This piece joins an AC servo motor to its machine and carries the front bearing; positions count rearward from the mounting face. It meets a 114.3 mm machine recess and four M12 bolts on a 200 mm circle; a 40 × 80 × 18 bearing from 14 mm, clamped by a 70/100 ring with four M4 screws on an 88 mm circle; an 89 mm seal holder ending at 11 mm; and an eight-sided stator, 173.4 across flats, from 40 mm, whose coils stand in a ring 104 to 150 mm across and reach 14 mm forward and whose four M6 tie bolts and four 7.94 mm pins, 6 mm proud, alternate on a 171 mm circle. An M8 eyebolt 86 mm above the axis, 48.5 mm aside at 22 mm, helps lift 18 kg; the bearing brings 6.7 kN across and 1.3 kN along, oil and coolant splash the outside, and 20,000 are made yearly.

The bracket is a hollow shell with a bearing hub inside, and at 20,000 a year that suits die-cast A380. The shell is about 5 mm thick and leaves the coils free all round. Faces carry 0.5 mm of stock, bores 0.3 to 1.1 mm a side with their draft, and both are turned.

The bearing seat is 80 H7. At 6.7 kN it sees 6,700 / (80 × 17.7) = 4.7 MPa. A shoulder with a 70 mm bore stops the outer ring in front. The hub ends at 31.7 mm, 0.3 mm short of the bearing's rear face, so the ring clamps the bearing and not the hub.

Tie-bolt heads sit on a seat 7 mm deep, which puts them 1 mm below the mounting face. Two opposite pin holes are reamed to 8 H7 and locate the stator. The other two are 8.4 mm, so four pins never fight each other. A rib from the flange carries the eyebolt boss, spot-faced for the collar and tapped 17 mm deep.

The model, in CadQuery:

```python
"""Front bracket 174."""

import math
import cadquery as cq

STOCK = 0.5  # on the machined faces of castings
LEAD = 0.5  # lead-in chamfers
COARSE = {2.5: 0.45, 3: 0.5, 4: 0.7, 5: 0.8, 6: 1.0, 8: 1.25}
CLEAR = {2.5: 2.9, 3: 3.4, 4: 4.5, 5: 5.5, 6: 6.6}
HEAD = {3: 5.5, 4: 7, 5: 8.5, 6: 10}  # ISO 4762
M4_THREAD = 9.5
RETAINER_GAP = 0.3  # lets the retainer clamp the front bearing's outer ring


class EYE:
    """For M8 eyebolts to DIN 580 or JIS B 1168, at x and z."""

    y, d, thread, depth = 86, 19, 8, 17
    spot, pad = 24, 15
    front = (-48.5, 22)


class FRAME_174:
    """The sizes of the 174 frame."""

    size, body, corner = 174, 173.4, 227
    plate, pad, pad_z = 7.5, 23, 15
    circle, hole = 200, 13.5
    pilot, pilot_h = 114.3, 3.2
    front, wall = 40, 5
    tie_r, tie, tie_seat = 85.5, 6, 7
    socket = 8
    cover, bearing_z = 89, 14
    bearing, shoulder = (40, 80, 18), 3
    keep, keep_r = 4, 44
    retainer = (70, 100, 3)
    eye = EYE


TIE_ANGLE, BAR_ANGLE = 22.5, 67.5
BAR_PROUD = 6
FREE_SOCKET = 0.4
CORNER = 2  # of the octagons


def tan(degrees):
    return math.tan(math.radians(degrees))


def polar(r, degrees):
    return r * math.cos(math.radians(degrees)), r * math.sin(math.radians(degrees))


def circle_of(r, count, first=0):
    return [polar(r, first + k * 360 / count) for k in range(count)]


def draft(depth, inside=False):
    """Degrees of draft on an aluminium die casting's wall of that depth."""
    return math.ceil(570 / ((6 if inside else 12) * math.sqrt(abs(depth)))) / 10


def turned(profile, points=((0, 0),)):
    """Revolves a closed profile of (r, z), and sets it at each of the points."""
    solid = cq.Workplane("XZ").polyline(profile).close().revolve(360, (0, 0, 0), (0, 1, 0)).val()
    return cq.Workplane("XY").pushPoints(points).eachpoint(lambda loc: solid.moved(loc))


def rod(d, z0, z1, taper=0, points=((0, 0),)):
    """A round of diameter d at z0, drawn to z1 and narrowing by taper."""
    end_r = d / 2 - abs(z1 - z0) * tan(taper)
    return turned([(0, z0), (d / 2, z0), (end_r, z1), (0, z1)], points)


def drilled(d, z0, z1, points=((0, 0),)):
    """A hole from z0 to z1, with the drill's point beyond."""
    tip = math.copysign(d / 2 / tan(70), z1 - z0)
    return turned([(0, z0), (d / 2, z0), (d / 2, z1), (0, z1 + tip)], points)


def tap_drill(d):
    return round(d - COARSE[d] + 0.001, 1) if d > 2.5 else d - COARSE[d]


def tap_room(d):
    """Drilled depth beyond a blind thread."""
    return 3 * COARSE[d]


def on_top(tool, x, y, z):
    """Moves a tool to a face that looks toward +y, with its z pointing out of it."""
    return tool.rotate((0, 0, 0), (1, 0, 0), -90).translate((x, y, z))


def octagon(size, radius=CORNER):
    return cq.Sketch().regularPolygon(size / 2 / math.cos(math.pi / 8), 8, 22.5).vertices().fillet(radius)


def rounded(w, h, radius):
    return cq.Sketch().rect(w, h).vertices().fillet(radius)


def flange_outline(size, corner):
    """A square whose corners are cut off at that diameter."""
    return cq.Sketch().rect(size, size).circle(corner / 2, mode="i").vertices().fillet(3)


f = FRAME_174
eye = f.eye
x, z = eye.front
cover_end = f.bearing_z - f.shoulder  # the seal cover lies on the shoulder in front of the bearing
hub_radius = max(f.cover / 2 + 4, f.keep_r + 6)
seat, recess = f.bearing[1] / 2, f.cover / 2

flange_points = circle_of(f.circle / 2, 4, 45)
tie_points = circle_of(f.tie_r, 4, TIE_ANGLE)
bar_points = circle_of(f.tie_r, 4, BAR_ANGLE)
keep_points = circle_of(f.keep_r, 4, 45)  # the screws that draw the retainer against the front bearing

# The casting
end, hub_end = f.front + STOCK, f.bearing_z + f.bearing[2] - RETAINER_GAP + STOCK
floor, web = cover_end + 4, f.plate - 3
casting = (
    cq.Workplane("XY", origin=(0, 0, -STOCK))
    .placeSketch(flange_outline(f.size, f.corner))
    .extrude(f.plate + STOCK, taper=draft(f.plate))
)
body = (
    cq.Workplane("XY", origin=(0, 0, f.plate))
    .placeSketch(octagon(f.body - 0.4))
    .extrude(end - f.plate, taper=draft(f.front - f.plate))
)
casting = (
    casting
    .union(rod(f.pilot + 3 * STOCK, 0, -f.pilot_h - STOCK, draft(f.pilot_h)))
    .union(body)
    .union(rod(f.pad, f.plate, f.pad_z, draft(f.pad_z - f.plate), flange_points))
    .union(on_top(rod(eye.d - 1.6, 55, eye.y + STOCK), x, 0, z))
)

# The rib between the flange and the front lifting boss; it reaches down into the bracket's wall
x0, x1 = (x + side * (eye.d / 2 - 0.3) for side in (-1, 1))
top, wall = eye.y + STOCK + 0.3, (f.body / 2 - 3) * math.sqrt(2)
for right, height in ((x1, top), (x1 + 3, top - 2.4)):
    rib = (
        cq.Workplane("XY", origin=(0, 0, f.plate))
        .polyline([(x0, wall + x0), (right, wall + right), (right, height), (x0, height)])
        .close()
        .extrude(z + 2 - f.plate, taper=draft(z))
    )
    casting = casting.union(rib)

# room for the coil ends, round the bearing hub
hub = turned([(0, -1), (recess + 4.5, -1), (recess + 4, floor - 1), (recess + 3, floor), (seat + 5.8, floor),
              (seat + 4.8, floor + 1), (seat + 4, hub_end), (0, hub_end)])
room = (
    cq.Workplane("YX", origin=(0, 0, end))
    .placeSketch(octagon(f.body - 2 * f.wall - 1, 4))
    .extrude(end - web, taper=draft(f.front - web, True))
    .cut(rod(f.tie + 8, web, end, draft(f.front - web, True), circle_of(f.tie_r, 8, TIE_ANGLE)))
)
# Keeps metal under the lifting thread
pad_end = z + eye.thread - 1.5
room = (
    room
    .cut(rod(eye.pad, web, pad_end, draft(pad_end - web, True), [(x, eye.y - eye.depth - 1)]))
    .cut(hub)
    .cut(rod(f.keep + 6.2, web, hub_end, draft(hub_end - web, True), keep_points))
)
casting = casting.cut(room)

# Cored holes
casting = (
    casting
    .cut(rod(f.cover - 2 * STOCK, -f.pilot_h - STOCK, cover_end - STOCK, draft(cover_end + f.pilot_h, True)))
    .cut(rod(f.bearing[1] - 1.2 * STOCK, hub_end, f.bearing_z + STOCK, draft(f.bearing[2], True)))
    .cut(rod(f.retainer[0] - 2 * STOCK, f.bearing_z + STOCK, cover_end - STOCK, draft(f.shoulder, True)))
    .cut(rod(tap_drill(f.keep) - 0.1, hub_end, hub_end - M4_THREAD - 1, draft(M4_THREAD, True), keep_points))
    .cut(rod(f.hole - 0.6, -STOCK, f.pad_z, draft(f.pad_z, True), flange_points))
    .cut(rod(f.socket - 0.4, end, web, draft(end - web, True), bar_points))
    .cut(rod(HEAD[f.tie] - 0.5, -STOCK, f.tie_seat - STOCK, draft(f.tie_seat, True), tie_points))
    .cut(rod(CLEAR[f.tie] - 0.3, end, f.tie_seat - STOCK, draft(end - f.tie_seat, True), tie_points))
)

# The lifting thread's cored lead; a pocket lightens the rib behind the flange
pocket_z = f.plate + 2.9
casting = (
    casting
    .cut(on_top(rod(tap_drill(eye.thread) - 0.1, 0, -eye.depth - 6.5, 2.1), x, eye.y + 3, z))
    .cut(cq.Workplane("XZ", origin=(x + 0.3, eye.y + 3, pocket_z)).placeSketch(rounded(13, 7.6, 1.5)).extrude(16, taper=2.5))
    .cut(cq.Workplane("XZ", origin=(x - 0.6, eye.y + 3, pocket_z)).placeSketch(rounded(11, 7, 2)).extrude(24, taper=2.2))
)

# What the lathe takes off the mounting face and the pilot
top, hub_end = -f.pilot_h, f.bearing_z + f.bearing[2] - RETAINER_GAP
r, far = f.pilot / 2, f.pilot + 10
flange_cut = [(0, top - 2), (0, top), (r - LEAD, top), (r, top + LEAD), (r, 0), (far, 0), (far, top - 2)]
shoulder = [(f.retainer[0] / 2, cover_end), (f.retainer[0] / 2, f.bearing_z)]
bore = [(0, top), (recess + LEAD, top), (recess, top + LEAD), (recess, cover_end), *shoulder, (seat, f.bearing_z), (seat, hub_end - LEAD),
        (seat + LEAD, hub_end), (hub_radius, hub_end), (hub_radius, hub_end + 2), (0, hub_end + 2)]
bracket = (
    casting
    .cut(turned(flange_cut))
    .cut(rod(2 * f.size, f.front, f.front + 2))
    .cut(turned(bore))
    .cut(rod(f.hole, 0, f.pad_z, points=flange_points))
    .cut(rod(CLEAR[f.tie], 0, f.front, points=tie_points))
    .cut(rod(HEAD[f.tie] + 1, 0, f.tie_seat, points=tie_points))
    .cut(rod(f.keep, hub_end, hub_end - M4_THREAD, points=keep_points))
    .cut(drilled(tap_drill(f.keep), hub_end, hub_end - M4_THREAD - tap_room(f.keep), keep_points))
)

# The holes that take the bars' ends: two reamed, with lead-ins, and two drilled clear
dowel_points, free_points = bar_points[::2], bar_points[1::2]
socket_end = f.front - BAR_PROUD - 2
bracket = (
    bracket
    .cut(drilled(f.socket, f.front, socket_end, dowel_points))
    .cut(rod(f.socket + 2 * LEAD, f.front, f.front - 2 * LEAD, 45, dowel_points))
    .cut(drilled(f.socket + FREE_SOCKET, f.front, socket_end, free_points))
)

# The spot face for an eyebolt's collar, and its thread
bracket = (
    bracket
    .cut(on_top(rod(eye.spot, 0, 3), x, eye.y, z))
    .cut(on_top(rod(eye.thread, 1, -eye.depth), x, eye.y, z))
    .cut(on_top(drilled(tap_drill(eye.thread), 1, -eye.depth - tap_room(eye.thread)), x, eye.y, z))
)

result = bracket
```
